The gripper's moving jaw is guided by two parallel rods. This one is plain, and it also has to end the jaw's travel in both directions.

Datum is the outer face of the jaw's carrier bar, which is 8 mm thick with a 4.47 mm hole for the rod. The rod slides in a 6 mm reamed bore in hard-anodised aluminium, 48 mm deep, whose mouth lies 20 mm from the datum in mid position. The jaw moves 5 mm outward and 10 mm inward from there. An M3 screw enters the bore from the side, 33 mm from the datum, and its tip stands 2 mm from the rod's axis. The grip is 30 N, 28.5 mm below the rods. No lubrication near samples. 100 a year.

No grease and a hard-coated bore call for a smooth rod that doesn't rust, so I turn it from 303 stainless.

The rod is 55 mm long. Its first 8 mm is a 4.5 mm stub, pressed into the carrier with 0.03 mm of interference; the shoulder sets the depth. The rest is 5.93 mm, for 0.07 mm of play. With the jaw fully open 30 mm is still in the bore, five diameters. Fully closed it is 45 mm, 3 mm short of the bottom.

A milled flat, 18 mm long and about 1.4 mm deep, takes the screw's tip with 0.4 mm to spare: 15 mm of travel plus the 3 mm screw. Its two end walls are the stops.

Gripping makes 30 × 28.5 = 855 Nmm, shared by two rods. In the stub, the weakest section at 8.9 mm³, that is 48 MPa. Both ends have 0.4 mm chamfers.

CAD program (CadQuery, mm):

```python
"""Jaw rod. The tip of a screw stands in its flat and ends the jaw's travel both ways"""

import cadquery as cq

JAW_RANGE = (-5, 10)
SLIDE_D = 6
SLIDE_PLAY = 0.07
SLIDE_L = 55
STUB_D = 4.5
JAW_STOP_X = -36
JAW_FLAT = 1.4
JAW_BAR_X = (-69, -61)
LEAD_IN = 0.4

JAW_BAR_T = JAW_BAR_X[1] - JAW_BAR_X[0]


def make_slide_rod():
    """Its stub is pressed into the jaw bar; the rest slides in the base."""
    return (
        cq.Workplane("XY")
        .circle(STUB_D / 2)
        .extrude(JAW_BAR_T)
        .faces(">Z")
        .workplane()
        .circle((SLIDE_D - SLIDE_PLAY) / 2)
        .extrude(SLIDE_L - JAW_BAR_T)
        .faces("<Z or >Z")
        .edges()
        .chamfer(LEAD_IN)
    )


JAW_FLAT_ENDS = (JAW_STOP_X - JAW_BAR_X[0] - JAW_RANGE[1] - 1.5, JAW_STOP_X - JAW_BAR_X[0] - JAW_RANGE[0] + 1.5)

flat = (
    cq.Workplane("YZ")
    .moveTo(SLIDE_D / 2 - JAW_FLAT, JAW_FLAT_ENDS[0])
    .rect(SLIDE_D, JAW_FLAT_ENDS[1] - JAW_FLAT_ENDS[0], centered=False)
    .extrude(SLIDE_D, both=True)
)

result = make_slide_rod().cut(flat)
```
